Three identical pivots carry the lifting linkage of a robot's cleaning head; at 10,000 robots that makes 30,000 a year. Each passes through two upright cheeks and carries a link or spacer outside each one.

From the middle of the rod, on both sides: the cheek's outer face is at 33.9 mm, with a hole of 4.1 mm. The link or spacer, 5 mm thick with a hole of 4.05 to 4.2 mm, lies from 34.2 to 39.2 mm. Something must keep it on, with about 0.2 mm of play, and must come off again for repair.

The worst load is 80 N from one link, acting at 36.7 mm. The links swing by less than 40 degrees, slowly. A wet mop works close by.

The load hangs outside the cheek, so the rod bends there: 80 N × 2.8 mm = 224 N mm. At 4 mm diameter that is 224/6.3 = 36 MPa, far below the yield of stainless steel 304, which also stands the damp.

The rod is 83 mm long and has no head. An E-clip at each end holds the stack, so the rod can be pushed in or out from either side. The clip grooves start 39.4 mm from the middle, 0.2 mm beyond the links. They are 3.2 mm in diameter and 0.7 mm wide, for a standard clip 0.6 mm thick. They lie outside the loaded length, so they do not weaken it.

At 30,000 a year the rods are cut off and chamfered in a cold header from 4 mm wire, and the grooves are rolled. Nothing is turned, and little steel is wasted.

The part in CadQuery (millimetres):

```python
"""Pivot rod."""

import cadquery as cq

GAP = 0.2  # play between link and clip
LINK_X = 34.2
LINK_T = 5
ROD_D = 4
ROD_X = 41.5
CLIP_X = LINK_X + LINK_T + GAP

ROD_GROOVE = 3.2
GROOVE_L = 0.7

groove = (
    cq.Workplane("XY")
    .workplane(offset=CLIP_X)
    .circle((ROD_D + 1) / 2)
    .circle(ROD_GROOVE / 2)
    .extrude(GROOVE_L)
)

result = (
    cq.Workplane("XY")
    .cylinder(2 * ROD_X, ROD_D / 2)
    .faces("|Z")
    .edges()
    .chamfer(0.3)
    .cut(groove)
    .cut(groove.mirror("XY"))
)
```
